Three motor wires, 2.2 mm thick and lying side by side at 2.25 mm pitch, run along the top of a quadcopter's metal arm and need protection from grit, knocks and the propeller's wash. The arm is flat and 11.6 to 13 mm wide there. It has two openings, 16 mm long and 4.5 mm wide, on its centreline at 45 and 64 mm from the motor's axis, and these should be covered too. The propeller turns about 20 mm above the arm. Make it light and simple to fit, for 20,000 a year.

The shape is the same all along, so I saw it from a polycarbonate channel profile. Polycarbonate is tough, and it insulates the wires from whatever strikes the arm.

The wires take 6.7 mm of width and 2.2 mm of height. The channel is 7.2 x 2.5 mm inside, enough to drop over them without pinching. Walls of 1 mm bring it to 9.2 x 3.5 mm outside, which sits well within the arm's width. The top corners are bevelled by 0.6 mm.

The two legs stand 3.6 to 4.6 mm from the centreline, clear of the openings' edges at 2.25 mm, so each has solid metal under it for adhesive along its whole length. The openings span 37 to 72 mm from the motor. A length of 41 mm, set from 35.5 to 76.5 mm, covers both.

The part in CadQuery (millimetres):

```python
"""Wire cover. x runs along the arm, with x = 0 at the cover's middle, 56 mm from the motor's axis; z = 0 is the arm's top face."""

import cadquery as cq

COVER_L = 41
COVER_W = 9.2
COVER_H = 3.5
COVER_WALL = 1

channel = cq.Workplane("XY").box(
    COVER_L, COVER_W - 2 * COVER_WALL, COVER_H - COVER_WALL, centered=(True, True, False)
)

cover = (
    cq.Workplane("XY")
    .box(COVER_L, COVER_W, COVER_H, centered=(True, True, False))
    .edges("|X and >Z")
    .chamfer(0.6)
    .cut(channel)
)

result = cover
```
